A balancing robot of 540 g stands on two wheels, and its tyres must pass 0.085 N·m each to smooth indoor floors without slipping. The rim is 73 mm across; in its middle runs a ridge 3 wide at the foot and 1.2 high, with a plain seat 2.5 wide on each side. Fitted, the tyre must measure 80 across, and it runs in a slot that leaves 6.2 on one side of the rim's middle and 6.5 on the other. A child may push the wheel sideways with 30 N. The yearly need is 40,000.

At half the robot's weight, 2.65 N, that torque needs a friction of 0.085 / (0.04 × 2.65) = 0.8. Soft natural rubber reaches it on a clean floor, and a smooth tread gives the most contact. The tyre is pressed in a heated mould.

It is held without glue. The bore is moulded at 72 mm and stretched by 1.4% onto the 73 mm rim, and a groove in its middle takes the ridge, which keeps a sideways push from rolling it off. Stretching also makes the outside grow, so it is moulded at 79 mm to measure 80 when fitted.

The width of 10 leaves over 1 mm to the slot on each side. The section is 3.5 thick, and 2.3 over the groove. The shoulders are rounded to 2, so the wheel doesn't catch on floor joints when it turns on the spot.

CAD program (build123d, mm):

```python
"""Tyre."""

from build123d import *

FITTED_R = 40
TYRE_W = 10
TYRE_ROUND = 2
RIM_OUT_R = 36.5
RIDGE_W = 3
RIDGE_H = 1.2
TYRE_STRETCH = 0.5
WHEEL_R = FITTED_R - TYRE_STRETCH  # the tyre as moulded; on its rim it grows to the fitted radius

seat = RIM_OUT_R - TYRE_STRETCH
with BuildPart() as tyre:
    with BuildSketch(Plane.XZ) as section:
        Polygon((seat, -TYRE_W / 2), (WHEEL_R, -TYRE_W / 2), (WHEEL_R, TYRE_W / 2), (seat, TYRE_W / 2), (seat, RIDGE_W / 2),
                (seat + RIDGE_H, RIDGE_W / 4), (seat + RIDGE_H, -RIDGE_W / 4), (seat, -RIDGE_W / 2), align=None)
        fillet(section.vertices().group_by(Axis.X)[-1], TYRE_ROUND)
    revolve(axis=Axis.Z)

result = tyre.part
```
